Between the two supply windings of a transformer coil we need insulation that also guides the second winding.

The coil former has two flanges, 44.6 mm apart. The first winding fills that width and stands 3.95 mm above the tube at the sides, bulging to 4.4 mm in the middle of the front and rear. The tube is 35 mm wide and 49 mm from front to rear, with 1.2 mm corner radii. The second winding has 658 turns of wire, 0.439 mm over its enamel, in eight layers. It must keep at least 3.5 mm from both flanges, and its edge layers must not slump. Up to 400 V stands between the windings.

Five leads of the second winding leave upward on the front side, at x = 2.5, 5, 10, 12.5 and 17.5 mm from the centre. Each is sleeved and takes 3 mm. Radial room is short: keep whatever lies between the windings to 0.15 mm. The coil is later varnished and runs at up to 130 °C. Yearly need: 20,000.

Two jobs, two materials, both put on flat by the winding machine: polyester film between the windings and narrow tape at the ends.

The film is two plies of 0.05 mm, so a pinhole in one ply is covered by the other, and the 0.1 mm stays inside the radial room. It runs the full 44.6 mm from flange to flange and is not pierced, so no wire of the second winding can slip past its edge.

Eight layers of 83 turns need 83 x 0.439 = 36.4 mm. That leaves 4.1 mm at each end, and I make the margins 4 mm wide. The tape is built up to 8 x 0.439 = 3.5 mm, level with the winding. It therefore supports the edge turns of every layer and gives the next film a flat bed.

In the upper margin the tape leaves 3 mm gaps where the sleeved leads rise; neighbouring gaps run together.

CAD program (build123d, mm):

```python
"""Primary film. Film from flange to flange, and on it two bands of margin tape, as high as the winding that goes between them."""

from math import ceil, radians, tan
from build123d import *

DRAFT = 0.5
BOBBIN_H = 47.8
FLANGE_T = 1.6
TUBE_W, TUBE_D, TUBE_CORNER = 35, 49, 1.2
TURNS_A_VOLT = 2.27  # 1.42 T at 50 Hz, and 90 V at most between two layers
WINDINGS = {
    "Inner primary": (400, 0.54, 0.4, 0.439, 0),
    "Outer primary": (290, 0.47, 0.4, 0.439, 4),
    "Inner 115 V secondary": (124, 0.52, 0.4, 0.439, 6.5),
    "Outer 115 V secondary": (124, 0.52, 0.4, 0.439, 6.5),
    "24 V secondary": (26, 2.5, 0.85, 0.909, 6.5),
}
FILMS = {"Primary film": 0.1, "Barrier": 0.4, "Inner film": 0.1, "Outer film": 0.2, "Wrap": 0.2}  # in plies of 0.05
LAYERS = [name for pair in zip(WINDINGS, FILMS) for name in pair]
P1, P2, S1, S2, S3 = WINDINGS
LEADS = {1: ("PRI1 0V", P1, -17.5, -25.7, 30), 2: ("PRI1 208V", P1, -12.5, -26.5, 26), 3: ("PRI1 230V", P1, -10, -26.9, 24),
         4: ("PRI1 380V", P1, -5, -28.2, 21), 5: ("PRI1 400V", P1, -2.5, -28.4, 20),
         6: ("PRI2 0V", P2, 2.5, -30, 22), 7: ("PRI2 150V", P2, 5, -31, 22), 8: ("PRI2 208V", P2, 10, -31, 23),
         9: ("PRI2 230V", P2, 12.5, -31, 27), 10: ("PRI2 290V", P2, 17.5, -30.5, 29),
         11: ("SEC1 0V", S1, -20, 32.3, 25), 12: ("SEC1 115V", S1, -17.5, 33, 23), 13: ("SEC2 0V", S2, -11, 35.9, 20), 14: ("SEC2 115V", S2, -4, 36.4, 20),
         15: ("SEC3 0V", S3, 4, 38.6, 19), 17: ("SEC3 24V", S3, 18.5, 37, 19)}
LEAD_GAP = 3  # the room that a sleeved lead takes in the margin tape
BULGE, CROWN = 1.12, 0.35  # the free ends of the coil build up faster than its sides, and arch


def turn(build):
    """Plan of the coil at this build above the tube."""
    a, c = TUBE_W / 2 + build, TUBE_D / 2 + BULGE * build
    corner = (a - TUBE_D / 2 * tan(radians(DRAFT)) - 0.02 * build, c - 0.1 - CROWN * build)
    with BuildSketch(mode=Mode.PRIVATE) as plan:
        with BuildLine():
            Polyline((corner[0], -corner[1]), (a, 0), corner)
            Polyline((-corner[0], -corner[1]), (-a, 0), (-corner[0], corner[1]))
            for side in (-1, 1):
                ThreePointArc((-corner[0], side * corner[1]), (0, side * c), (corner[0], side * corner[1]))
        make_face()
        fillet([v for v in plan.vertices() if abs(v.Y) > 1], TUBE_CORNER + build)
    return plan.sketch


def turns(winding):
    return round(WINDINGS[winding][0] * TURNS_A_VOLT)


def coil_end(layer):
    """How far a layer stands from either face of the bobbin."""
    return FLANGE_T + (WINDINGS[layer][-1] if layer in WINDINGS else 0)


def depth(layer):
    """A film's thickness, or a winding's whole layers of wire, counted with no nesting."""
    if layer in FILMS:
        return FILMS[layer]
    over = WINDINGS[layer][3]
    return over * ceil(turns(layer) / ((BOBBIN_H - 2 * coil_end(layer)) // over))


def builds(layer):
    """Build at the inside and at the outside of a layer."""
    inside = sum(map(depth, LAYERS[:LAYERS.index(layer)]))
    return inside, inside + depth(layer)


def band(inside, outside, z0, z1):
    with BuildPart(mode=Mode.PRIVATE) as ring:
        with BuildSketch(Plane.XY.offset(z0)):
            add(turn(outside))
            add(turn(inside), mode=Mode.SUBTRACT)
        extrude(amount=z1 - z0)
    return ring.part


def make_layer(layer):
    return band(*builds(layer), coil_end(layer), BOBBIN_H - coil_end(layer))


film = "Primary film"

winding, top = LAYERS[LAYERS.index(film) + 1], BOBBIN_H - FLANGE_T
with BuildPart() as insulation:
    add(band(*builds(winding), FLANGE_T, coil_end(winding)))
    add(band(*builds(winding), BOBBIN_H - coil_end(winding), top))
    # The tape is laid round the sleeves of the leads; they lie in plain gaps
    with BuildSketch(Plane.XY.offset(top)), Locations(*[(x, y) for _, of, x, y, _ in LEADS.values() if of == winding]):
        Rectangle(LEAD_GAP, 3 * depth(winding))
    extrude(amount=-BOBBIN_H / 2, mode=Mode.SUBTRACT)
    add(make_layer(film))

result = insulation.part
```
